- Closes the lower left side of a machine cabinet and carries its mains inlet and main switch. 100 a year.
- Opening: 350 mm wide between posts, 602.5 mm high between rails, flush outside. Both rails have a nut groove 17.5 mm behind the outer face, for M4 screws.
- Datum: the opening's centre, seen from outside.
- Inlet, 135 mm rearward and 265 mm down: body 32.6 x 24.6 mm, two M3 screws 42 mm apart.
- Switch, 135 mm rearward and 205 mm up: a 12 mm hole for its shaft, four M4 screws on a 36 mm square.
- The panel needs its own M4 earth connection between the two.
- Loads: about 100 N when a plug is pulled.
- No screw heads may show outside except those of inlet, switch and earth. Indoors, wiped with cleaner.

A flush panel without visible fixing screws has to be held by its edges. This one is a shallow pan of 1.52 mm 5052 sheet, laser-cut and folded back 28 mm on all four sides.

The upper and lower flanges lie against the rails. Two 4.5 mm holes in each, 90 mm either side of the middle and 17.5 mm behind the face, meet the nut grooves. The flange is deep enough for a 7.6 mm screw head there. At the posts, 0.5 mm stays free on each side, which leaves room for the powder coating. In height a panel that fills the whole 602.47 mm between the rails ends up about 0.16 mm too tall, with some 0.08 mm of powder on each flange. This one is therefore 602.05 mm high, and may come out at 601.8 to 602.3 mm, folded and bare; the screws then draw the flanges out to the rails.

The folds also stiffen the sheet. The inlet's centre sits 36 mm from the lower edge and 39.5 mm from the rear one, so a pulled plug loads sheet close to two flanges.

All cut-outs are made in the flat by the laser. The 4.5 mm earth hole is 80 mm above the inlet, and a spot round it is masked from the powder for bare contact.

The part in CadQuery (millimetres):

```python
"""Left lower panel. Carries the mains inlet and the main switch."""

import cadquery as cq

SKIN_T = 1.52  # aluminium
DEPTH = 420
PROFILE = 35
HALF = PROFILE / 2
LEFT_BAY = DEPTH - 2 * PROFILE
CASTOR_H, CASTOR_PLATE_T = 70, 9.53
Z_BASE = CASTOR_H + CASTOR_PLATE_T
Z_SILL = Z_BASE + HALF
Z_WAIST = 734.5
PANEL_DEEP, PANEL_SCREW_Y = 28, 90
PANEL_GAP = 0.5
PANEL_PLAY = 0.42  # in height, for powder and folding; the screws draw the flanges out
LOWER_BAY = Z_WAIST - Z_SILL - PROFILE
INLET_AT = (-135, -265)
INLET_CUT = (33, 25)
INLET_SCREWS = 42
SWITCH_AT, SWITCH_HOLE, SWITCH_SCREWS, PANEL_EARTH_AT = (-135, 205), 12, 36, (-135, -185)  # cam switch with a plate 48 x 48
CLEAR = {3: 3.4, 4: 4.5, 5: 5.5, 6: 6.6, 8: 9}


def channel(w, length, deep, t):
    """A sheet along y with its face on z = 0, bent to an inner radius of one thickness."""
    base = cq.Workplane("XY", origin=(0, 0, -deep))
    outer = base.box(w, length, deep, centered=(True, True, False)).edges("|Y and >Z").fillet(2 * t)
    inner = base.box(w - 2 * t, length, deep - t, centered=(True, True, False)).edges("|Y and >Z").fillet(t)
    return outer.cut(inner)


def pan(w, h, deep, t):
    """A sheet with its face on z = 0 and four edges folded back."""
    sides = channel(w, h - 4 * t, deep, t)
    ends = channel(h, w - 4 * t, deep, t).rotate((0, 0, 0), (0, 0, 1), 90)
    return sides.union(ends)


def side_panel(bay, h):
    # The screws of a flush panel bear on its upper and lower flanges
    screws = (
        cq.Workplane("XZ")
        .pushPoints([(-PANEL_SCREW_Y, -HALF), (PANEL_SCREW_Y, -HALF)])
        .circle(CLEAR[4] / 2)
        .extrude(h, both=True)
    )
    return pan(bay - 2 * PANEL_GAP, h, PANEL_DEEP, SKIN_T).cut(screws)


inlet = (
    cq.Workplane("XY", origin=(*INLET_AT, 0))
    .rect(*INLET_CUT)
    .extrude(-SKIN_T)
    .edges("|Z")
    .fillet(2)
)

result = (
    side_panel(LEFT_BAY, LOWER_BAY - PANEL_PLAY)
    .cut(inlet)
    .faces(">Z")
    .workplane(origin=(*INLET_AT, 0))
    .pushPoints([(-INLET_SCREWS / 2, 0), (INLET_SCREWS / 2, 0)])
    .hole(CLEAR[3], SKIN_T)
    .faces(">Z")
    .workplane(origin=(*SWITCH_AT, 0))
    .hole(SWITCH_HOLE, SKIN_T)
    .rarray(SWITCH_SCREWS, SWITCH_SCREWS, 2, 2)
    .hole(CLEAR[4], SKIN_T)
    .faces(">Z")
    .workplane(origin=(*PANEL_EARTH_AT, 0))
    .hole(CLEAR[4], SKIN_T)
)
```
